When a wheel-less solar aeroplane lands, its wing sags until a replaceable foot under each boom root slides along grass or tarmac; that foot is this part, six a year. It stands in a round socket 34.6 mm across and 50 deep; measured down from the face of the 20 mm boss that it bears on at the socket's top, the fairing's belly lies at 62 mm and the ground, with the wing unloaded, at 108. An M6 × 140 bolt with an 18 × 1.6 washer comes up through the foot, its tip ending 128 mm above that face, and landing brings 1,600 N up and 800 N of drag at the foot's tip.

Acetal slides well, is tough and takes up little water. The button is turned to 34 mm across, which leaves 0.3 mm of play a side in the socket.

It is 88 long: 50 in the socket, 38 below it. The tip stands 26 below the fairing and 20 clear of the unloaded ground. The socket takes the drag, not the bolt. At its mouth the button sees 800 N × 38 mm = 30 N m, or 9 MPa in bending and 3 in compression. The new tip, a ring of 22 by 19, sees more: 1,600 N / 97 mm² = 17 MPa.

The washer's seat is 10.5 mm thick, which puts the bolt's tip where it is asked for. A 19 mm bore below it sinks the bolt's head about 70 mm behind the tip, so it never touches the ground.

The last 22 mm taper to a tip 22 across, so the bearing face grows as it wears.

The part in CadQuery (millimetres):

```python
"""Wear button, drawn tip up: z = 0 is the face that bears on the boss, and z runs to the tip, which points down in the aeroplane."""

import cadquery as cq

CLEAR = {3: 3.4, 4: 4.5, 5: 5.5, 6: 6.6}  # clearance holes
BUTTON_TOP = 22
BUTTON = (34, 88, 66)
BUTTON_BORE = 19
BUTTON_SEAT = 10.5


def turned(*corners):
    """A half section (radius, z), revolved about z."""
    return cq.Workplane("XZ").polyline(corners).close().revolve(360, (0, 0), (0, 1))


d, high, rim = BUTTON
button = turned(
    (CLEAR[6] / 2, 0),
    (d / 2, 0),
    (d / 2, rim),
    (BUTTON_TOP / 2, high),
    (BUTTON_BORE / 2, high),
    (BUTTON_BORE / 2, BUTTON_SEAT),
    (CLEAR[6] / 2, BUTTON_SEAT),
)

result = button
```
